A vertical screw drives the lift of a small robot. This part holds the screw's motor above it, shaft down, and steadies the top of a cover strip in front.

Origin: the motor's axis at its mounting face; x ahead, z up; mm.

- Motor: 1.6 kg, 60 square; pilot 50 across and 3 high; four M5 x 20 screws on a 70 circle, at 45° to x, through a flange 8 thick.
- Coupling: 30 across, turning, reaches up to z −15.
- Post behind: a channel with its floor at x −32, 60 wide between two steps that stand 4 high along that floor, and 64 wide ahead of them. M5 screws come through the floor at y 0 and ±13, z −9, and reach 8 in.
- Strip: inner face at x 60; one M3 screw at y 0, z −8.
- Motor and brake torque: 1.3 N m. The screw's thrust is taken elsewhere.
- 1,000 a year.

The load is small: 1.3 N m on rear screws 26 apart makes 50 N. Position matters more, since the motor must stand in line with the screw. I mill the shelf from 6061-T6, so that pilot and rear face are cut true to each other.

It is 59.96 wide, which leaves 0.02 a side between the channel's steps. The pilot's seat is 3.5 deep, and a 34 bore below it clears the coupling by 2 all round.

The thickness of 16 comes from stacking seat and rear threads: the M5 holes pass 3 under the seat's floor. The middle one's drill point stops 1.3 short of the bore, so its thread can hardly go deeper than 10.

Ahead of the motor the plan narrows to a nose about 16 wide, enough for the strip's one M3 thread.

The part in FreeCAD (millimetres):

```python
"""Motor shelf. Here z counts from the robot's underside: the motor's mounting face, z 0 in the brief, lies at z 544."""

import math
import FreeCAD as App
import Part
from FreeCAD import Vector

PITCH = {2.5: 0.45, 3: 0.5, 4: 0.7, 5: 0.8, 6: 1}
LEAD_IN = 0.3
STRIP_BACK = 60
CHANNEL_BACK = -32
REGISTER_Y = 30
REGISTER_PLAY = 0.02
MOTOR_SHELF_Z = (528, 544)
SUPPORT_SCREW_Y = (-13, 0, 13)
COUPLING_D = 30
SERVO_60 = (60, 8, 50, 3, 70, 5, 14, 30)
UP = Vector(0, 0, 1)
AHEAD = Vector(1, 0, 0)
BACK = Vector(-1, 0, 0)


def circle_of(r, count, start=0):
    angles = [math.radians(start + 360 * k / count) for k in range(count)]
    return [(r * math.cos(a), r * math.sin(a)) for a in angles]


def drilled(d, depth, place, way=UP):
    """A flat-ended hole; way points out of it."""
    return Part.makeCylinder(d / 2, depth, place, way * -1)


def tapped(size, depth, place, way, pitches=3):
    """A blind thread, drilled so many pitches deeper."""
    core = size - PITCH[size]
    extra = pitches * PITCH[size]
    return [
        drilled(size, depth, place, way),
        drilled(core, extra, place - way * depth, way),
        Part.makeCone(core / 2, 0, 0.3 * core, place - way * (depth + extra), way * -1),
    ]


def bearing_seat(d, depth, place):
    """A bore with its lead-in."""
    neck = place - UP * LEAD_IN
    return [
        Part.makeCone(d / 2, d / 2 + LEAD_IN, LEAD_IN, neck, UP),
        drilled(d, depth - LEAD_IN, neck),
    ]


def mirrored(half):
    return [*half, *((x, -y) for x, y in reversed(half) if y)]


SUPPORT_Y = REGISTER_Y - REGISTER_PLAY

low, top = MOTOR_SHELF_Z
middle = (low + top) / 2

points = [Vector(x, y, low) for x, y in mirrored([(CHANNEL_BACK, SUPPORT_Y), (31, SUPPORT_Y), (STRIP_BACK, 8)])]
shelf = Part.Face(Part.makePolygon(points + points[:1])).extrude(Vector(0, 0, top - low))
corners = [e for e in shelf.Edges if abs(e.CenterOfMass.z - middle) < 1]
shelf = shelf.makeFillet(1, corners)

holes = [drilled(COUPLING_D + 4, top - low, Vector(0, 0, top))]
holes += bearing_seat(SERVO_60[2], SERVO_60[3] + 0.5, Vector(0, 0, top))
for x, y in circle_of(SERVO_60[4] / 2, 4, 45):
    holes.append(drilled(5, top - low, Vector(x, y, top)))
for y in SUPPORT_SCREW_Y:
    holes += tapped(5, 10, Vector(CHANNEL_BACK, y, low + 7), BACK)
holes += tapped(3, 9, Vector(STRIP_BACK, 0, middle), AHEAD)

for hole in holes:
    shelf = shelf.cut(hole)

result = shelf.removeSplitter()
Part.show(result)
```
